- Front wall of a humanoid's box-shaped chest. Origin: middle of the waist's pitch axis; x across, z up.
- It joins the front edges of these 8 mm plates, all by M4 screws:
  - sides, x = ±196: z = 70, 200, 330
  - top, z = 351: x = ±110
  - shelf, z = 68: x = ±140
  - waist cheeks, x = ±96: z = -26, 22, 34, 58, with 4 mm dowels at z = -13 and 46
  - slanted lower corners: (±180.2, 33.9) and (±132.1, -14.2)
- The waist drive swings through between the cheeks, |x| < 92, below z = 64.
- A computer panel of about 3 kg hangs in front, on M4 at (±155, 80) and (±155, 338).
- Cables pass at (148, 36), through a 30 mm bush; the same opening is wanted at x = -148.
- The waist gives 180 N m peak through one cheek; the rear wall is 71 mm behind.
- One a year. Weight matters.

The wall works in shear, so a flat 5 mm sheet of 6061-T6 does the job. It is laser-cut to outline, then drilled, reamed and tapped in a jig.

The waist's peak reaches front and rear walls as a couple: 180 / 0.071 = 2.5 kN in each. If the screws slipped, two dowels would share it, 1.27 kN each, or 63 MPa on 4 x 5 mm. The same dowels line up the cheeks' bearing seats, so their holes are reamed.

The outline is 400 mm wide. It has a 184 mm notch for the waist drive and lower corners cut at 45°.

Four windows of 160 x 112 mm take out about 0.97 kg. They leave a 16 mm upright and a 12 mm crossbar in the middle, and 32 mm along each side, where the screws need it. The window corners have 8 mm radii. The panel's four threads are cut straight into the sheet.

CAD program (CadQuery, mm):

```python
"""Chest front, drawn flat: y here is the brief's z, and z runs forward from the face that lies on the plates' edges."""

from math import sqrt
import cadquery as cq

CLEAR = {1.6: 1.8, 2: 2.4, 2.5: 2.9, 3: 3.4, 4: 4.5, 5: 5.5}
DOWEL_LEAD_IN = 0.3
PLATE = 8
CHEST_X = 200
SKIN_T = 5
CHEST_TOP = 355
CHEST_LOW = -32
CHEST_CORNER = 48
CHEEK_X = 92
SHELF_Z = 64
CORNER_SCREWS = (24, 92)
SIDE_HOLE_D = 30
CORNER_HOLE = (148, 36)
SIDE_SCREWS, TOP_SCREWS, SHELF_SCREWS, CHEEK_SCREWS = (70, 200, 330), (-110, 110), (-140, 140), (-26, 22, 34, 58)
CHEEK_DOWELS = (-13, 46)
PANEL_SCREWS = ((-155, 80), (155, 80), (-155, 338), (155, 338))
FRONT_WINDOWS = [(x, z) for x in (-88, 88) for z in (150, 274)]


def corner_point(along, inside):
    """Across and up, from the top of the chest's slanted edge."""
    return CHEST_X - (along + inside) / sqrt(2), CHEST_CORNER - (along - inside) / sqrt(2)


def corner_screws(s):
    return [(s * x, z) for x, z in (corner_point(along, PLATE / 2) for along in CORNER_SCREWS)]


def chest_screws():
    """Across and up on the front and back plates, into the edges of the plates between them."""
    side, cheek = CHEST_X - PLATE / 2, CHEEK_X + PLATE / 2
    return ([(s * side, z) for s in (-1, 1) for z in SIDE_SCREWS] + [(x, CHEST_TOP - PLATE / 2) for x in TOP_SCREWS]
            + [(x, SHELF_Z + PLATE / 2) for x in SHELF_SCREWS] + [(s * cheek, z) for s in (-1, 1) for z in CHEEK_SCREWS] + corner_screws(-1) + corner_screws(1))


def cheek_dowels(s):
    return [(s * (CHEEK_X + PLATE / 2), z) for z in CHEEK_DOWELS]


low_x = CHEST_X - (CHEST_CORNER - CHEST_LOW)
half = [(CHEEK_X, SHELF_Z, 4), (CHEEK_X, CHEST_LOW, 2), (low_x, CHEST_LOW, 4), (CHEST_X, CHEST_CORNER, 4), (CHEST_X, CHEST_TOP, 3)]
outline = half + [(-x, z, r) for x, z, r in half[::-1]]

plate = cq.Workplane("XY").polyline([(x, z) for x, z, r in outline]).close().extrude(SKIN_T)
for x, z, r in outline:
    plate = plate.edges(cq.selectors.NearestToPointSelector((x, z, SKIN_T / 2))).fillet(r)

window = cq.Sketch().rect(160, 112).vertices().fillet(8)
plate = (
    plate.faces(">Z").workplane(origin=(0, 0, 0))
    .pushPoints(FRONT_WINDOWS).placeSketch(window).cutBlind(-SKIN_T)
    .pushPoints([(s * CORNER_HOLE[0], CORNER_HOLE[1]) for s in (-1, 1)]).hole(SIDE_HOLE_D)
    .pushPoints(chest_screws()).hole(CLEAR[4])
    .pushPoints(cheek_dowels(-1) + cheek_dowels(1)).hole(4)
)

# Lead-in on the dowel holes, from both faces
plate = (
    plate.edges("%CIRCLE")
    .filter(lambda e: e.IsClosed() and e.radius() < CLEAR[4] / 2 - 0.1)
    .chamfer(DOWEL_LEAD_IN)
)

plate = plate.faces(">Z").workplane(origin=(0, 0, 0)).pushPoints(PANEL_SCREWS).hole(4)

result = plate
```
